A child pumps up a toy car by pushing a T-shaped handle. This rod carries the push to the piston.

- Datum: the floor of the piston's socket. That socket is 11.5 mm deep and 11.06 mm across at its floor.
- The handle's socket has its mouth at 90.3 mm and its floor at 104.3 mm, and is also 11.06 mm across there.
- Between them the rod slides in an 11.3 mm guide over a 61 mm stroke.
- Piston and handle are ABS and must never come off.
- 46 N of push at full pressure, possibly all on one arm of the handle, 22 mm off the axis.
- Smooth to the hand's feel, light, no air passes through it.
- 30,000 a year.

The section is the same all the way, so I cut it from extruded ABS tube and need no mould. It has no draft and no seam to scrape in the guide. ABS also bonds to both neighbours with solvent cement.

The guide and the sockets set the outside at 11 mm, which leaves 0.3 mm of play for sliding. The socket floors set the length at 104.3 mm.

The wall is my choice. The worst case is a push on one arm of the handle: 46 N × 22 mm is about 1,010 N·mm. With a 7 mm bore the tube has a section modulus of 109 mm³, so it sees 9 MPa from bending and under 1 MPa from the push. ABS takes about 40. A solid rod would use two thirds more plastic for strength that it does not need.

CAD program (CadQuery, mm):

```python
"""Pump rod."""

import cadquery as cq

BARREL_END = 160
PUMP_CAP = 11.5
PUMP_ROD = 11
PUMP_ROD_BORE = 7
PUMP_PISTON_X = 76
PISTON_DISC, PISTON_NECK, PISTON_RAMP, PISTON_LAND = 1.6, (9.6, 1), 1, (11, 1.6)
HANDLE_SOCKET = 14
HANDLE_X = BARREL_END + PUMP_CAP
RING_ROOM = PISTON_NECK[1] + PISTON_RAMP + PISTON_LAND[1]
PUMP_ROD_X = PUMP_PISTON_X + RING_ROOM + PISTON_DISC
PUMP_ROD_LENGTH = HANDLE_X + HANDLE_SOCKET - PUMP_ROD_X
outer = PUMP_ROD
bore = PUMP_ROD_BORE
length = PUMP_ROD_LENGTH

result = cq.Workplane("XY").circle(outer / 2).circle(bore / 2).extrude(length)
```
